We want a folding holder for 1/4 inch hexagon bits (6.35 mm across flats) in a pocket tool; 50,000 a year. The bit supplied is double-ended, 30 mm long, with its hexagon from 9.4 to 20.6 mm and a spare point up to 3.3 mm across over its last 2 mm.

Datum: pivot axis, holder open along +x, z = 0 in the handle's middle. The pivot is 4.95 mm. Two 0.3 mm washers leave 8.65 mm along it, shared with a 0.46 mm retaining spring: a 9 mm ring on the +z side, with a finger 3.2 mm wide that dips into the socket and ends at x = 16.4.

A lock bar comes from -y. Locked, it ends 4.9 mm from the axis, with flanks at x = -1.2, parallel to y, and x = 1.0, leaning 11° outward. It rides at 5.9 mm, and holds the folded tool at 4.6.

Up to x = 20 there is room from y = -8 to 5.5, save at the hub of the bar's lever, 4.1 mm across: with the holder folded through 178.6° it reaches in to y = 4.5 at x = 10.3. A fingernail opens it. Load: 50 N sideways at the bit's point.

A hexagon socket, a notched tang and a nail hook in one small piece would take many cuts from bar. I have it metal injection moulded in 42CrMo4, with a slide for the socket, then hardened to 45 HRC, honed at the pivot and blackened. It needs oil in wet use.

The socket is 6.44 mm across flats and runs from x = 6 to 19.7. A 3.6 mm pocket behind it takes the spare point, so the bit's end rests at x = 4 and 6.3 mm of hexagon is driven. The body is 9 x 8.2 mm, which leaves walls of about 0.8 mm; that is why I want a tough steel.

The bit's point stands at 34 mm, so 50 N gives 50 x 34 / 5.2 = about 330 N on the lock notch. The notch runs across the full 8.04 mm of the tang.

A groove and a slot let the spring's finger into the socket. Opposite is a window. The hook reaches y = -7.8 for the nail.

The part in OpenSCAD (millimetres):

```openscad
/* Bit holder. */

$fn = 96;
eps = 0.01;

SHORT_T = 1.9;
WASHER_T = 0.3;
FINGER_T = 0.46;
STACK = 2 * SHORT_T + 2.5 * WASHER_T;  // half of tang, spring and washers together; they slide into the handle with play, which the pivot screw takes up
SIDE_PLAY = 0.15;
INNER = STACK + SIDE_PLAY / 2;
BORE = 5;
REAR = [90, 0.5];
LEVER_AT = [79.5, -5.8];
SHORT_R = 5.9;
NOTCH_Y = -4.5;
BAR_W = 2.2;
BAR_TAPER = 5.5;  // the tapered bar wedges between a low wall that locks and a tall one that stops
BAR_X = REAR.x - LEVER_AT.x;
BAR_Y = REAR.y - SHORT_R - LEVER_AT.y;
LOCK_SEAT = 5.5;
SHOULDER = -7.8;
SHORT_FLAT = [[10.5, 3.85, 2], [3, 4.5, 3], [-3.5, 4.75]];  // the bar presses on it and keeps the tool folded
SOCKET_AF = 6.44;
SOCKET_X = [6, 19.7];
POINT_X = 4;  // pocket for the spare point
POINT_D = 3.6;
HOLDER_W = 9;
HOLDER_T = 8.2;
HOLDER_TANG_T = 2 * (STACK - WASHER_T);
HOLDER_CHAMFER = 0.9;
HOLDER_LINE = [[14.2, SHOULDER, 0.3], [14.2, -7, 0.3], [13, -6.4, 0.6], [13, -4, 0.6], [5, -4]];
HOOK_T = 5.4;
HOOK_POCKET = [5, 11.8];
HOLDER_WINDOW = [SOCKET_X[0], 15.8, 5];
FINGER_W = 3.2;
FINGER_SLOT = [SOCKET_X[0], 17.3];

back = SOCKET_X[0];
mouth = SOCKET_X[1];

// The arc of radius r that rounds corner b between its neighbours a and c.
function corner_arc(a, b, c, r) =
    let (
        u = (a - b) / norm(a - b),
        v = (c - b) / norm(c - b),
        angle = acos(u * v),
        side = sign(cross(-u, v)),
        centre = b + (u + v) / norm(u + v) * r / sin(angle / 2),
        first = b + u * r / tan(angle / 2) - centre,
        start = atan2(first.y, first.x),
        turn = side * (180 - angle),
        n = ceil(abs(turn) * $fn / 360)
    )
    [for (i = [0 : n]) centre + r * [cos(start + turn * i / n), sin(start + turn * i / n)]];

// A face through the corners, with their radii.
module rounded(corners) {
    n = len(corners);
    points = [for (c = corners) [c.x, c.y]];
    polygon([
        for (i = [0 : n - 1])
            each len(corners[i]) == 3
                ? corner_arc(points[(i + n - 1) % n], points[i], points[(i + 1) % n], corners[i][2])
                : [points[i]]
    ]);
}

// A point on the bar's locking flank (side -1) or stopping flank (1), about the lever's pin.
function bar_flank(side, y) = [BAR_X + side * (BAR_W / 2 + (BAR_Y - y) * tan(BAR_TAPER)), y];

// A point on a wall of the notch, which is the bar's flank as it stands seated.
function notch_wall(side, y) =
    let (
        c = cos(LOCK_SEAT),
        s = sin(LOCK_SEAT),
        p = [
            for (level = [0, 1])
                let (f = bar_flank(side, level))
                [f.x * c - f.y * s, f.x * s + f.y * c] + LEVER_AT - REAR
        ],
        a = p[0],
        b = p[1]
    )
    [a.x + (y - a.y) * (b.x - a.x) / (b.y - a.y), y];

// A short tool's outline with its tang: the flat, the round that the lock bar rides on, and the notch.
function short_line(line) =
    let (
        notch = [
            [each notch_wall(-1, NOTCH_Y), 0.2],
            [each notch_wall(1, NOTCH_Y), 0.2],
            [each notch_wall(1, SHOULDER), 0.4]
        ],
        flat_end = SHORT_FLAT[len(SHORT_FLAT) - 1],
        start = atan2(flat_end.y, flat_end.x),
        end = 270 + asin(notch[0].x / SHORT_R),
        step = (end - start) / 2,
        corner_r = SHORT_R / cos(step / 2)
    )
    [
        each line,
        for (c = SHORT_FLAT) if (c.x < line[len(line) - 1].x) c,
        for (a = [start + step / 2, end - step / 2]) [corner_r * cos(a), corner_r * sin(a), SHORT_R - 0.05],
        [SHORT_R * cos(end), SHORT_R * sin(end)],
        each notch
    ];

module tang() {
    translate([0, 0, -HOLDER_TANG_T / 2])
        linear_extrude(HOLDER_TANG_T - FINGER_T)
            rounded(short_line([[back - 1, SHOULDER], [back - 1, HOLDER_W / 2]]));
}

module body() {
    length = mouth - back + 1;
    hull() {
        translate([back - 1, -HOLDER_W / 2, -HOLDER_T / 2 + HOLDER_CHAMFER])
            cube([length, HOLDER_W, HOLDER_T - 2 * HOLDER_CHAMFER]);
        translate([back - 1, -HOLDER_W / 2 + HOLDER_CHAMFER, -HOLDER_T / 2])
            cube([length, HOLDER_W - 2 * HOLDER_CHAMFER, HOLDER_T]);
    }
}

// nail hook
module hook() {
    translate([0, 0, -HOOK_T / 2])
        linear_extrude(HOOK_T)
            rounded([[back - 1, SHOULDER], each HOLDER_LINE]);
}

module hook_pocket() {
    translate([0, 0, HOOK_T / 2 - 1.5])
        linear_extrude(1.5 + eps)
            rounded([
                [HOOK_POCKET[0] - eps, SHOULDER + 1],
                [HOOK_POCKET[1], SHOULDER + 1, 0.5],
                [HOOK_POCKET[1], -HOLDER_W / 2],
                [HOOK_POCKET[0] - eps, -HOLDER_W / 2]
            ]);
}

module socket() {
    translate([back, 0, 0])
        rotate([90, 0, 90])
            cylinder(d = SOCKET_AF / cos(30), h = mouth - back + eps, $fn = 6);
}

module point_pocket() {
    translate([POINT_X, 0, 0])
        rotate([90, 0, 90])
            cylinder(d = POINT_D, h = back - POINT_X + eps);
}

// groove in which the spring finger lies
module groove() {
    translate([-(back + 1), -(FINGER_W + 0.2) / 2, HOLDER_TANG_T / 2 - FINGER_T])
        cube([2 * (back + 1), FINGER_W + 0.2, 1]);
}

module opening(start, end, width) {
    linear_extrude(INNER)
        rounded([
            [start, -width / 2, 0.6],
            [end, -width / 2, 0.6],
            [end, width / 2, 0.6],
            [start, width / 2, 0.6]
        ]);
}

module holder() {
    difference() {
        union() {
            tang();
            difference() {
                body();
                groove();
            }
            difference() {
                hook();
                hook_pocket();
            }
        }
        socket();
        point_pocket();
        // window, and the slot for the spring finger
        mirror([0, 0, 1])
            opening(HOLDER_WINDOW[0], HOLDER_WINDOW[1], HOLDER_WINDOW[2]);
        opening(FINGER_SLOT[0], FINGER_SLOT[1], FINGER_W + 0.2);
        cylinder(d = BORE, h = 2 * INNER, center = true);
    }
}

holder();
```
